A charging dock shows its state by a slim light in its front wall, but the lamp sits on a circuit board deep inside. This part brings the light forward. Depths are measured forward from the dock's centre, heights from the floor.

- Lamp: on the board's front face at depth 57 mm, height 127 mm. Leave at least 2 mm for it.
- Front wall: outer face at depth 88.2 mm, 2.8 mm thick.
- Slot in the wall: 2.4 mm wide, 9.5 mm high, centred on height 127 mm.
- A deck crosses above, with its underside at height 133.2 mm.
- The part is fitted to the wall from inside; the wall is then lowered into place in front of the board. It must not be pushed in by a finger or fall out forward.
- The whole slot should glow.
- 50,000 a year.

A solid, clear piece carries light over nearly 30 mm without a second lamp, so this is a light pipe moulded in polycarbonate.

The tip is 2.2 x 9.3 mm and fills the slot with 0.1 mm of play all round. It is 2.75 mm long in a 2.8 mm wall. Over 0.1 mm of glue it stops 0.15 mm short of the wall's face, and pressed home 0.05 mm short, so no edge stands out. A tip of 2.85 mm would stand 0.05 mm proud when pressed home.

Behind the wall a flange of 5.4 x 11.1 mm, 1.5 mm thick, stops the part from coming out forward. It also gives the glue a surface that resists a finger. It is wider at the sides than above and below, because the deck leaves only 6.2 mm over the slot's centre; the flange takes 5.55 mm.

From the flange a bar of 3 x 9.3 mm runs back to depth 59.5 mm, 2.5 mm in front of the board. It tapers toward the lamp by the mould's draft. The mould parts at the flange, with the gate on its edge, so the lit face stays free of marks.

The bar is as high as the tip, so that the whole slot glows; with a bar 5 mm high, about 2.15 mm at each end would stay dark from in front. It reaches 4.65 mm over the slot's centre, which clears the deck. A ray that leaves the lamp at 13 degrees runs on at 8.2 degrees in the plastic. It rises 0.6 mm before the bar and 4.1 mm from there to the lit face, and so reaches the tip's end. The mould gives the lit face a fine matt texture, which scatters the light toward the eye; a clear face would show the lamp as a bright point.

The model, in CadQuery:

```python
"""Status light. A light pipe from the lamp on the circuit board to the front wall.

Z is the depth, forward from the dock's centre; Y points up, from the slot's centre at height 127 mm.
"""

import math
import cadquery as cq

DRAFT = 0.6
LEAN = math.tan(math.radians(DRAFT))
PLAY = 0.2
DOCK_B = 89.5
DOCK_WALL = 2.8
LIGHT = (2.4, 9.5)
LIGHT_Z = 127
BEACON_Y = -57


def centred(w, h, r):
    return cq.Sketch().rect(w, h).vertices().fillet(r)


def pad(sketch, start, end, draft=DRAFT):
    """An extrusion from start to end along Z; draft narrows it toward the end."""
    return cq.Workplane("XY", origin=(0, 0, start)).placeSketch(sketch).extrude(end - start, taper=draft)


face = DOCK_B - LEAN * LIGHT_Z
tip = pad(centred(LIGHT[0] - PLAY, LIGHT[1] - PLAY, 0.4), face - DOCK_WALL - 0.1, face - 0.15, 0)  # shorter than the wall is thick; its lit face is matt
flange = pad(centred(LIGHT[0] + 3, LIGHT[1] + 1.6, 0.5), face - DOCK_WALL - 1.6, face - DOCK_WALL - 0.1, 0)
stem = pad(centred(3, LIGHT[1] - PLAY, 0.5), face - DOCK_WALL - 1.6, -BEACON_Y + 2.5)  # as high as the tip, so that the whole slot glows

result = flange.union(tip).union(stem)
```
